- Two per quadcopter, 300 a year. Each links a front and a rear motor seat, is the foot that the frame stands on, and shows from the side.
- Datum: ground level, midway between the motor axes, which are at x = ±71.5, y = 0. Outboard is +y.
- The seats lie between z = 11 and 16. Each has a tongue toward +y, 16.5 mm long from the axis, and an end lobe pointing away from the other motor, 12.7 mm long, with a square inboard corner. Both taper from 7.6 to 5.6 mm wide.
- Motors 28 mm across stand on the seats. Their M3 screws enter from below, up to 9.5 mm from the axis.
- The part lies in the propellers' downwash.
- It must come off by hand at the field, yet stay on in flight.
- Room: 28 mm outboard of the axes.

Downwash settles the section: a blade standing on edge, 19 mm high and 2.4 mm thick, with a rounded nose up and a 1 mm tail on the ground.

At each end the blade turns round the motor seat. The tongue enters a socket under a dome, and the end lobe sinks into the guard, where a barb closes behind its square corner. A ramp at the guard's end lets it ride over the lobe on a straight push; lifting that end frees it. The sockets lie 0.2 mm short at each end, so the stretched blade pulls on both arms and doesn't rattle.

PETG is stiff enough to latch, though it can crack in a crash. Since it won't yield to a motor, the blade leaves a 29 mm circle free above each seat, and 6.2 mm ways below for screws and key. It is printed solid on its thin edge, so the beads run along the pull.

The model, in CadQuery:

```python
"""Side wing. About the middle between two motor axes; the blade lies toward +y."""

from math import cos, radians, sin, tan
import cadquery as cq

ARM_T = 5
ARM_Z = 11  # the frame stands on its wings
MOUNT_Z = ARM_Z + ARM_T
PRINT_PLAY, LEAD_IN = 0.2, 0.4
MOTOR_Y = 81.5
FRONT_MOTOR, REAR_MOTOR = (59, MOTOR_Y), (-84, MOTOR_Y)
TONGUE_L, TONGUE_R = 16.5, 2.5  # the side lobe reaches past the motor into the wing's socket
CATCH_L = 12.7
LOBE_ROOT_W, LOBE_TIP_W = 7.6, 5.6
MOTOR_PCD = (16, 19)  # standard M3 patterns of 22xx motors: 16 x 16, 16 x 19 and 19 x 19 across
WING_H, WING_T, WING_TAIL_T, WING_NOSE = 19, 2.4, 1, 4
WING_OUT = 12.2  # from the motor's axis to the middle of the blade
WING_CORNER, WING_CORNER_R = 8.5, 2
GUARD_L = 11  # from the motor's axis to the guard's free end
SIDE_DOME_OUT, SIDE_DOME_R, END_DOME_R = 12.8, 5.5, 6
MOTOR_ROOM_D = 29  # for a 2207 motor of 28 mm: a stiff print doesn't yield to its foot as TPU does
MOTOR_ROOM_Z, MOTOR_ROOM_FLARE = MOUNT_Z - PRINT_PLAY, 35
WING_PULL = 0.2  # each end's sockets lie so much short of the lobes: the blade is stretched and pulls on the arms
SOCKET_PLAY, SOCKET_PINCH = 0.5, 0.05  # at the flank that doesn't bear; between roof and floor
SOCKET_X = -WING_PULL - SOCKET_PLAY / 2
GUARD_TOE, GUARD_PLAY = 0.2, 0.4  # each guard stays sprung against the end lobe's tip; play beside that lobe
CATCH_PLAY = 0.5  # behind the catch: a guard swings about its socket, so its barb comes down on an arc
BARB_LEDGE, BARB_RELIEF = 0.4, 35  # the barb is square at its root, and its tip is cut back along that arc
GUARD_RAMP_L, GUARD_RAMP_DROP = 6, 3.2  # inside the guard's end: it rides up the end lobe and the screw head under it
MOTOR_HEAD_D, HEAD_WAY_WALL = 6.2, 1.2  # under each dome the blade bends round the way of a motor's M3 screw and its key
WING_HALF = (FRONT_MOTOR[0] - REAR_MOTOR[0]) / 2
WING_PATH = [(WING_OUT, -GUARD_L), (WING_OUT, WING_OUT - WING_CORNER), (WING_OUT - WING_CORNER, WING_OUT), (-WING_HALF, WING_OUT)]  # half of it, from a motor's axis


def polar(start, length, angle):
    return (start[0] + length * cos(radians(angle)), start[1] + length * sin(radians(angle)))


def lobe_room(length, radius, wider):
    """A pad's lobe along +x from the motor's axis, made wider."""
    root, tip = (LOBE_ROOT_W + wider) / 2, (LOBE_TIP_W + wider) / 2
    room = (
        cq.Workplane("XY")
        .polyline([(LOBE_ROOT_W / 2, -root), (length, -tip), (length, tip), (LOBE_ROOT_W / 2, root)])
        .close()
        .extrude(WING_H)
    )
    return room.edges("|Z and >X").fillet(radius) if radius else room


def wing_knuckle():
    """What stands on the outside of the wing's end at +x, about the motor's axis."""
    middle = ARM_Z + ARM_T / 2
    end_dome = cq.Workplane("XY", origin=(WING_OUT, 0, middle)).sphere(END_DOME_R)
    head_ways = (
        cq.Workplane("XY")
        .polarArray(max(MOTOR_PCD) / 2, 0, 90, 2)
        .circle(MOTOR_HEAD_D / 2 + HEAD_WAY_WALL)
        .extrude(ARM_Z)
    )
    inside = cq.Workplane("XY").polyline(WING_PATH + [(-WING_HALF, -GUARD_L)]).close().extrude(2 * WING_H)
    return (
        cq.Workplane("XY", origin=(SOCKET_X, SIDE_DOME_OUT, middle))
        .sphere(SIDE_DOME_R)
        .union(end_dome)
        .union(head_ways)
        .cut(inside)
    )


def pad_room():
    """What the wing's end at +x leaves free for the pad, the motor and its screws, about the motor's axis."""
    rim, roof = MOTOR_ROOM_D / 2, MOUNT_Z - SOCKET_PINCH
    socket = (
        lobe_room(TONGUE_L, TONGUE_R, SOCKET_PLAY)
        .rotate((0, 0, 0), (0, 0, 1), 90)
        .translate((SOCKET_X, 0, 0))
    )
    knee = (CATCH_L - BARB_LEDGE, -LOBE_TIP_W / 2 - CATCH_PLAY)
    barb = (
        cq.Workplane("XY")
        .polyline([knee, (CATCH_L, knee[1]), (CATCH_L, 0), polar(knee, WING_T, 180 + BARB_RELIEF)])
        .close()
        .extrude(WING_H)
    )
    catch = lobe_room(CATCH_L, 0, 2 * GUARD_PLAY).union(barb).translate((-WING_PULL - GUARD_TOE, 0, 0))
    layer = (  # floor and roof, each with its lead-in
        cq.Workplane("XZ")
        .polyline([(0, ARM_Z - LEAD_IN), (WING_OUT - WING_T, ARM_Z - LEAD_IN), (WING_OUT, ARM_Z), (2 * rim, ARM_Z),
                   (2 * rim, roof), (rim + LEAD_IN, roof), (rim, roof + LEAD_IN), (0, roof + LEAD_IN)])
        .close()
        .revolve(360, (0, 0, 0), (0, 1, 0))
    )
    motor = cq.Workplane("XY", origin=(0, 0, MOTOR_ROOM_Z)).circle(rim).extrude(WING_H)
    screws = (
        cq.Workplane("XY")
        .polarArray(max(MOTOR_PCD) / 2, 0, 90, 2)
        .circle(MOTOR_HEAD_D / 2)
        .extrude(WING_H)
    )
    ramp_top = WING_OUT - WING_T / 2
    ramp = (
        cq.Workplane("XY", origin=(0, 0, ARM_Z - GUARD_RAMP_DROP))
        .polyline([(ramp_top, -GUARD_L), (WING_OUT, -GUARD_L), (ramp_top, GUARD_RAMP_L - GUARD_L)])
        .close()
        .extrude(WING_H)
    )
    return socket.union(catch).intersect(layer).union(motor).union(screws).union(ramp)


end = WING_HALF + WING_OUT
path = cq.Wire.makePolygon([(WING_HALF + x, y) for x, y in WING_PATH]).fillet(WING_CORNER_R)

# the flanks are arcs, upright where the nose begins
flank_h, flank_in = WING_H - WING_NOSE, (WING_T - WING_TAIL_T) / 2
flank_r = (flank_h**2 + flank_in**2) / (2 * flank_in)
blade = (
    cq.Workplane("XZ", origin=(end, -GUARD_L, 0))  # an aerofoil, nose up
    .moveTo(-WING_TAIL_T / 2, 0)
    .lineTo(WING_TAIL_T / 2, 0)
    .radiusArc((WING_T / 2, flank_h), -flank_r)
    .ellipseArc(WING_T / 2, WING_NOSE, 0, 90)
    .ellipseArc(WING_T / 2, WING_NOSE, 90, 180)
    .radiusArc((-WING_TAIL_T / 2, 0), -flank_r)
    .wire()
    .sweep(path, transition="transformed")
)
flare = cq.Solid.makeCone(
    MOTOR_ROOM_D / 2,
    MOTOR_ROOM_D / 2 + WING_NOSE * tan(radians(MOTOR_ROOM_FLARE)),
    WING_NOSE,
    pnt=cq.Vector(WING_HALF, 0, MOTOR_ROOM_Z),
)

result = (
    blade.cut(cq.Workplane(obj=flare))
    .union(wing_knuckle().translate((WING_HALF, 0, 0)))
    .cut(pad_room().translate((WING_HALF, 0, 0)))
    .mirror("YZ", union=True)
)
```
